We need the moving contact for a four-pole, 32 A rotary switch. It joins a pole's two fixed contacts and opens both together. Sizes run from the centre of its rear face.

- Two bought contact rivets, head 4.5 x 1 mm, shank 2 x 2.8 mm, sit 6.8 mm either side, heads to the rear.
- It lies through a carrier window 6.4 mm wide and, at its lowest point, 8.8 mm high. The window's side cheeks are 1 mm thick and reach 5.2 mm either way along the part. A bar 3.2 mm wide lifts it from behind.
- A spring, 3.3 mm inside and 4.5 mm outside, presses on the middle of its front with 7 to 10 N. It yields 1.3 mm.
- The arc chamber is 9 mm wide and 22 mm long.

If tips weld, the hand's 4.5 N m, through a cam of 9.9 mm per radian, pulls with 450 N before friction. The part may then bend, as the switch is replaced. We use 400,000 a year.

The part must carry 32 A and stay in its window without a fastener. It is stamped from 1.6 mm copper strip and silver-plated.

The waist is 6 mm wide, which gives 9.6 mm² and 3.3 A/mm², with 0.2 mm of play to each cheek. The ends widen to 8 mm. This leaves 6 mm of copper beside each 2 mm rivet hole, and the shoulders straddle the cheeks, so the bridge cannot slip out lengthwise. Tilted by 60° it is only 8 x cos 60° + 1.6 x sin 60° = 5.4 mm wide, so it still goes in through the 6.4 mm window.

A half-sheared pip, 3 mm across and 0.8 mm high, centres the spring without another piece.

With both tips welded, the bar's edge sees 225 N x 5.2 mm / 2.56 mm³ = 460 MPa before friction. Copper bows at that. How far it bows must be tested in the switch, because it lets the knob come nearer to OFF.

The part in FreeCAD (millimetres):

```python
"""Bridge."""

import FreeCAD as App
import Part
from FreeCAD import Vector

PLAY = 0.2
STRIP_W = 6
STRIP_T = 1.6
TIP_Y = 6.8
TIP_SHANK = 2
CHEEK_H = 10.4
BRIDGE_L, BRIDGE_W, PIP_D, PIP_H = 19, 8, 3, 0.8
WAIST, DIE_CORNER = CHEEK_H / 2 + PLAY, 0.45


def mirrored(corners):
    return [*corners, *[(-a, b) for a, b in reversed(corners)]]


def bridge_outline():
    """The waist runs between the carrier's cheeks."""
    return mirrored([(BRIDGE_W / 2, -BRIDGE_L / 2), (BRIDGE_W / 2, -WAIST), (STRIP_W / 2, -WAIST),
                     (STRIP_W / 2, WAIST), (BRIDGE_W / 2, WAIST), (BRIDGE_W / 2, BRIDGE_L / 2)])


points = [Vector(x, y, 0) for x, y in bridge_outline()]
outline = Part.Face(Part.makePolygon(points + points[:1]))
bridge = outline.extrude(Vector(0, 0, STRIP_T))
upright = [e for e in bridge.Edges if e.BoundBox.ZLength > STRIP_T / 2]
bridge = bridge.makeFillet(DIE_CORNER, upright)
for y in (TIP_Y, -TIP_Y):
    bridge = bridge.cut(Part.makeCylinder(TIP_SHANK / 2, STRIP_T, Vector(0, y, 0)))

# half-sheared pip for the spring
bridge = bridge.fuse(Part.makeCylinder(PIP_D / 2, PIP_H, Vector(0, 0, STRIP_T)))
bridge = bridge.cut(Part.makeCylinder(PIP_D / 2, PIP_H))

result = bridge.removeSplitter()
Part.show(result)
```
